- Holds a robot's ultrasonic sensor upright behind its face.
- Datum: underside of the shelf it stands on, on the robot's centreline; x to the side, z up.
- Shelf: 3 mm thick, with a notch 12.2 wide for locating it, and M3 × 10 screws coming up from below at x = ±14.
- Sensor: board 45 × 20 mm, centred at z = 25.5, with four M1.6 screws 41 × 16.5 mm apart. It stands on 6 mm spacers, because its plug needs the room behind it.
- Leads cross overhead from z = 39, and the side walls are 71 mm apart.
- The sensor's cans are the first thing to touch a wall: 2 N rearward at z = 25.5 when the robot keeps pushing.
- A broken sensor is changed with hand tools.
- 500 a year.

An angle bracket would need bending or a second part. A flat plate can stand by itself if its lower edge is screwed down, so I cut one from 3 mm plywood by laser.

A 12 mm tab drops into the shelf's notch and places the plate. Beside it, two T-slots hold M3 nuts for the screws from below. They pull the lower edge onto the shelf at two points 28 mm apart, and nothing is glued.

The push of 2 N bends the plate most where it meets the shelf, and there the screw slots leave 50 − 2 × 3.2 = 43.6 mm of width: 2 × 22.5 / (43.6 × 3² / 6) = 0.7 MPa, which is little.

At 50 mm wide it leaves 3.4 mm of wood outside the sensor's 2.2 mm holes. It ends at z = 38, just under the leads, and its top corners are rounded to 3 mm so that they don't catch them.

CAD program (FreeCAD, mm):

```python
"""Eye backing, drawn lying flat: y is the brief's z, from the shelf's underside, and the thickness runs along z, toward the sensor.

EYE_Z, DECK_Z, DECK_TOP and BACKING_TOP are heights above the ground; the shelf's underside is at DECK_Z.
"""

import FreeCAD as App
import Part
from FreeCAD import Vector

SHEET = 3
M3_HOLE = 3.2
SLOT_DEPTH = 12.5
POCKET_AT = 6.5
POCKET_W = 5.8
POCKET_L = 2.7
EYE_Z = 76.5
DECK_Z = 51
DECK_TOP = DECK_Z + SHEET
TAB = 12
TAB_PITCH = 28  # of the two M3 screws from below
RANGER_HOLE_PITCH = (41, 16.5)
RANGER_SCREW_HOLE = 2.2
BACKING_W = 50
BACKING_TOP = 89


def t_slot():
    """Screw slot and nut pocket, before they are turned upright; the shelf's underside is at x = 0 and the slot runs toward -x."""
    slot = Part.makeBox(SLOT_DEPTH, M3_HOLE, SHEET, Vector(-SLOT_DEPTH, -M3_HOLE / 2, 0))
    pocket = Part.makeBox(POCKET_L, POCKET_W, SHEET, Vector(-POCKET_AT - POCKET_L, -POCKET_W / 2, 0))
    return slot.fuse(pocket)


backing = Part.makeBox(BACKING_W, BACKING_TOP - DECK_TOP, SHEET, Vector(-BACKING_W / 2, SHEET, 0))
top_corners = [
    e for e in backing.Edges
    if e.BoundBox.ZLength > SHEET / 2 and e.CenterOfMass.y > BACKING_TOP - DECK_Z - 0.01
]
backing = backing.makeFillet(3, top_corners)
backing = backing.fuse(Part.makeBox(TAB, SHEET, SHEET, Vector(-TAB / 2, 0, 0)))

cutters = []
for side in (-1, 1):
    slot = t_slot().rotated(Vector(0, 0, 0), Vector(0, 0, 1), -90)
    cutters.append(slot.translated(Vector(side * TAB_PITCH / 2, 0, 0)))
    for row in (-1, 1):
        x = side * RANGER_HOLE_PITCH[0] / 2
        y = EYE_Z - DECK_Z + row * RANGER_HOLE_PITCH[1] / 2
        cutters.append(Part.makeCylinder(RANGER_SCREW_HOLE / 2, SHEET, Vector(x, y, 0)))

result = backing.cut(cutters).removeSplitter()
Part.show(result)
```
